This part insulates and holds three live bars in a 208 V panelboard, over three breaker rows of 19.05 mm. Seven stand end to end at 57.15 mm. Datum: its centre, on the front face of two steel rails; X across, Z forward.

The rails' flanges are 2 thick with inner edges at X ±97.5, free behind; the part slides in along them and gets no screws. Bars 31.75 × 6.35 lie at X 0 and ±52.4, backs at Z 2.5, with M4 screw tips 0.15 proud behind. A fault pushes an outer bar outward with 1.1 N/mm. Barrier keels 1.8 thick reach down beside the middle bar at X ±18.8, to Z 2.85.

At X ±89 each breaker's sprung clip grips a rail 3 wide with its crown at Z 17.5. The breaker's foot, 12 wide along the column, reaches down to Z 12 around it. Bars may reach 90 °C. We use 84,000 a year.

Live bars at 90 °C call for a stiff, flame-retardant insulator: PBT with 30 % glass, injection moulded. The floor is 2.5 mm, which sets the bars' height, with skirts and cross ribs 8 mm deep behind it.

Tabs lie over the rails' flanges and lips hook under them with 0.25 mm of play, so the part slides in and needs no screws. It is 56.9 mm long, 0.25 short of its pitch.

Kerbs stand 0.15 mm from the bars. One module takes 1.1 × 57.15 = 63 N, or 1.1 MPa on the 1 mm outer kerb. The inner kerbs are 3 high and 1.8 thick, which leaves the keels their place. Grooves 0.8 deep clear the screw tips.

The breaker rail is 3.2 mm at its root and about 2.9 near the top, by draft, with a rounded crown. At each space two buttresses brace it, 12.4 mm apart, and locate the 12 mm foot between them.

The part in build123d (millimetres):

```python
"""Bus base. Three rows of the insulating pan. Tabs over and lips under the rails' flanges hold it; Z = 0 on the rails."""

from build123d import *

SIDES = (-1, 1)
DRAFT = 0.5
WALL, WEB, ROOT, MOULD_PLAY = 2.5, 1.8, 0.6, 0.25
RAIL_THICK = 2
RAIL_INNER = 97.5
POLE = 19.05
PHASES = 3
MODULE = PHASES * POLE
MODULE_HALF = (MODULE - MOULD_PLAY) / 2
BASE_HALF = RAIL_INNER - 0.2
BUS_PITCH = 52.4
BUS_WIDTH = 31.75
BUS_XS = (-BUS_PITCH, 0, BUS_PITCH)
TAB_X, TAB_LENGTH, SIDE_WALL = 106, 18, 7
SKIRT, UNDER_LIP, UNDER_LIP_YS, UNDER_LIP_SET = 8, 4, (12, 26), RAIL_THICK + MOULD_PLAY
KERB_X, KERB_INNER, KERB_OUTER, TIP_GROOVE, TIP_GROOVE_DEEP = BUS_WIDTH / 2 + 0.15, 3, 1, 6, 0.8
CLIP_RAIL_X, CLIP_RAIL_WIDTH, CLIP_RAIL_HEIGHT, CLIP_RAIL_CROWN = 89, 3.2, 17.5, 1.4
SILL_X, SILL_HEIGHT = 78.5, 6
BUTTRESS, BUTTRESS_Y, BUTTRESS_LOW, BUTTRESS_HIGH, TAB_RIB_LOW, TAB_RIB_HIGH = 1.4, 6.9, 5, 12, 0.5, 6.5


def outline(points, plane=Plane.XY):
    with BuildSketch(plane) as sketch:
        Polygon(*points, align=None)
    return sketch.sketch


def patch(x0, x1, y0, y1, z=0):
    with BuildSketch(Plane.XY.offset(z)) as sketch:
        with Locations(((x0 + x1) / 2, (y0 + y1) / 2)):
            Rectangle(abs(x1 - x0), abs(y1 - y0))
    return sketch.sketch


def drafted(sketch, height, mode=Mode.ADD, angle=DRAFT):
    """A moulded wall, boss or pocket: it narrows away from its sketch, downward if height is negative."""
    for face in sketch.faces():
        with BuildPart() as body:
            extrude(face, height)
            draft(body.faces() - body.faces().filter_by(Plane.XY), Plane(face.center(), z_dir=(0, 0, height)), angle)
        add(body.part, mode=mode)


def along_x(y, x0, x1, z=0, thick=WEB):
    return patch(x0, x1, y - thick / 2, y + thick / 2, z)


def along_y(x, y0, y1, z=0, thick=WEB):
    return patch(x - thick / 2, x + thick / 2, y0, y1, z)


def gusset(y, low, high, z, thick=WEB):
    """A rib along X whose top slopes; low and high are X and height at its two ends."""
    with BuildPart() as rib:
        drafted(along_x(y, low[0], high[0], z, thick), high[1])
        pierce(outline([(low[0], z + low[1]), (high[0], z + high[1]), (low[0], z + high[1])], Plane.XZ))
    add(rib.part)


def round_roots(part, z, up=1, radius=ROOT):
    """Blends the walls, ribs and bosses that rise from the floor at that height; up = -1 for those that hang from it."""
    def on_floor(shape):
        return all(abs(v.Z - z) < 0.001 for v in shape.vertices())

    floor = {edge for face in part.faces() if on_floor(face) and face.normal_at().Z * up > 0 for edge in face.edges()}
    fillet([edge for face in part.faces() if (face.center().Z - z) * up > 0.01 for edge in face.edges() if edge in floor], radius)


def pierce(sketch, reach=200):
    extrude(sketch, reach, both=True, mode=Mode.SUBTRACT)


h, edge = MODULE_HALF, BASE_HALF - WALL / 2
with BuildPart() as part:
    extrude(patch(0, BASE_HALF, -h, h), WALL)
    # Sill, round-topped rail for the clips of 3/4 in poles, side wall and skirt
    drafted(along_y(SILL_X, -h, h, WALL), SILL_HEIGHT)
    drafted(along_y(CLIP_RAIL_X, -h, h, WALL, CLIP_RAIL_WIDTH), CLIP_RAIL_HEIGHT - WALL)
    fillet(part.edges().filter_by(Axis.Y).group_by(Axis.Z)[-1], CLIP_RAIL_CROWN)
    drafted(along_y(edge, -h, h, WALL, WALL), SIDE_WALL)
    drafted(along_y(edge, -h, h, 0, WALL), -SKIRT)
    # Cross ribs
    for end in SIDES:
        drafted(along_x(end * POLE / 2, -WALL, edge), -SKIRT)
    split(bisect_by=Plane.YZ)
    round_roots(part, WALL)
    round_roots(part, 0, -1)
    extrude(along_x(0, edge, TAB_X, thick=TAB_LENGTH), WALL)
    for end in SIDES:
        # Two buttresses at each space brace the rail and take the breaker's foot between them
        for y in (-POLE, 0, POLE):
            gusset(y + end * BUTTRESS_Y, (SILL_X, BUTTRESS_LOW), (CLIP_RAIL_X, BUTTRESS_HIGH), WALL, BUTTRESS)
        gusset(end * (TAB_LENGTH - WEB) / 2, (TAB_X, TAB_RIB_LOW), (edge, TAB_RIB_HIGH), WALL)
        extrude(patch(edge, BASE_HALF + UNDER_LIP, *(end * y for y in UNDER_LIP_YS), -UNDER_LIP_SET), -WALL)
    # Kerbs hold the bars against fault forces; a groove clears the screw tips
    for x, high in ((KERB_X + WEB / 2, KERB_INNER), (BUS_PITCH - KERB_X - WEB / 2, KERB_INNER), (BUS_PITCH + KERB_X + WEB / 2, KERB_OUTER)):
        drafted(along_y(x, -h, h, WALL), high)
    mirror(about=Plane.YZ)
    for x in BUS_XS:
        extrude(along_y(x, -h, h, WALL, TIP_GROOVE), -TIP_GROOVE_DEEP, mode=Mode.SUBTRACT)

result = part.part
```
